Design the deck that carries the sprayer and battery between the drone's legs. Datum: centre of its top face, x across the aircraft, y aft.

Four 20 mm legs cross that face at (±192.8, ±60), leaning inward by 22 degrees as they rise. A clamp on each leg sits on top, with M4 threads at x = ±171.8, y = ±54.5 and ±65.5. The deck goes in from below with the legs already mounted.

The load is 22.8 kg on a stiff 280 by 190 mm base, or 450 N in a 2 g landing. It is held by narrow straps and M3 screws. The screws are at ±x of 34, 53, 86, 103 for y = 92 and −20; 34, 103 for y = 77 and 20; 103 for y = 9; and 34, 53, 86, 151 for y = −92. It gets wet with spray. 80 a year; keep it cheap.

Everything here lies in one plane, so one routed sheet does it. Phenolic laminate, 3 mm thick, is cheap and stands the wet.

The sheet is 400 by 216 mm. Each leg gets a 24 mm wide notch that is open at the end of the tray. The legs spread apart lower down, so the tray rises between them and the notches close round the legs at the right height.

The stiff base brings half the load, 225 N, in at each end, about 32 mm from the clamp screws. That is 7.1 N m. Across the outer columns of slots, 131 mm of width is left, and the stress is 7,100/197 = 36 MPa. A soft load in the middle would bend the tray much more.

Straps pass through 18 U-shaped cuts in three columns, each round a small tongue. The M3 holes are 3.2 mm and the clamp holes 4.5 mm. There are also a long centre slot, four tie slots and two short edge slots.

The part in CadQuery (millimetres):

```python
"""Tray. Its origin is the centre of the underside; the brief's datum, the top face, lies at z = 3."""

import math
import cadquery as cq

CLEAR = {2: 2.4, 3: 3.4, 4: 4.5, 6: 6.6}
SKID_X = 274
LEG_Y = 60
LEAN = 22
FOOT_D = 28
SKID_Z = FOOT_D / 2
TRAY_Z, TRAY_L, TRAY_W, TRAY_T, TRAY_R, NOTCH_D = 215, 400, 216, 3, 8, 24
CLAMP_SCREW = (-21, 5.5)
TRAY_SLOT, STRAP_X, STRAP_Y, STRAP, STRAP_CUT = (54, 6), (-134, 0, 134), (30, 52, 74), (11, 13), 3.2
TIE_X, TIE_SLOT, TRAY_HOLE_D = (134, 152), (10, 7), 3.2
EDGE_Y, EDGE_SLOT = 92, (6, TRAY_HOLE_D)
TRAY_HOLES = {EDGE_Y: (34, 53, 86, 103), 77: (34, 103), 20: (34, 103), 9: (103,), -20: (34, 53, 86, 103), -EDGE_Y: (34, 53, 86, 151)}


def corners(x, y):
    return [(x, y), (-x, y), (-x, -y), (x, -y)]


def leg_x(z):
    return SKID_X - (z - SKID_Z) * math.tan(math.radians(LEAN))


CLAMP_HOLES = [(CLAMP_SCREW[0], side * CLAMP_SCREW[1]) for side in (-1, 1)]
TRAY_SCREWS = [p for x, y in CLAMP_HOLES for p in corners(leg_x(TRAY_Z) + x, LEG_Y + y)]
STRAP_SLOTS = [(x, side * y) for x in STRAP_X for y in STRAP_Y for side in (-1, 1)]
TIE_SLOTS = [(side * x, 0) for x in TIE_X for side in (-1, 1)]
EDGE_SLOTS = [(0, side * EDGE_Y) for side in (-1, 1)]
TRAY_GRID = sorted({(side * x, y) for y, row in TRAY_HOLES.items() for x in row for side in (-1, 1)})


def strap_slot():
    """A U cut round a small tongue."""
    x, y, r = STRAP[0] / 2, STRAP[1] / 2, STRAP_CUT / 2
    return (
        cq.Workplane("XY")
        .moveTo(-x, r - y)
        .lineTo(-x, y - r)
        .tangentArcPoint((r - x, y), relative=False)
        .lineTo(x - r, y)
        .tangentArcPoint((x, y - r), relative=False)
        .lineTo(x, r - y)
        .tangentArcPoint((x - STRAP_CUT, r - y), relative=False)
        .lineTo(x - STRAP_CUT, y - STRAP_CUT)
        .lineTo(STRAP_CUT - x, y - STRAP_CUT)
        .lineTo(STRAP_CUT - x, r - y)
        .tangentArcPoint((-x, r - y), relative=False)
        .close()
        .extrude(TRAY_T)
    )


strap = strap_slot().val()
ties = (
    cq.Workplane("XY")
    .pushPoints(TIE_SLOTS)
    .rect(*TIE_SLOT)
    .extrude(TRAY_T)
    .edges("|Z")
    .fillet(STRAP_CUT / 2)
)

tray = (
    cq.Workplane("XY")
    .rect(TRAY_L, TRAY_W)
    .extrude(TRAY_T)
    .edges("|Z")
    .fillet(TRAY_R)
    .pushPoints(corners(leg_x(TRAY_Z) + NOTCH_D / 2, LEG_Y))
    .slot2D(2 * NOTCH_D, NOTCH_D)
    .cutBlind(TRAY_T)
    .pushPoints([(0, 0)])
    .slot2D(*TRAY_SLOT)
    .cutBlind(TRAY_T)
    .pushPoints(STRAP_SLOTS)
    .eachpoint(lambda loc: strap.moved(loc), combine="cut")
    .cut(ties)
    .pushPoints(EDGE_SLOTS)
    .slot2D(*EDGE_SLOT)
    .cutBlind(TRAY_T)
    .pushPoints(TRAY_GRID)
    .circle(TRAY_HOLE_D / 2)
    .cutBlind(TRAY_T)
    .pushPoints(TRAY_SCREWS)
    .circle(CLEAR[4] / 2)
    .cutBlind(TRAY_T)
)

result = tray
```
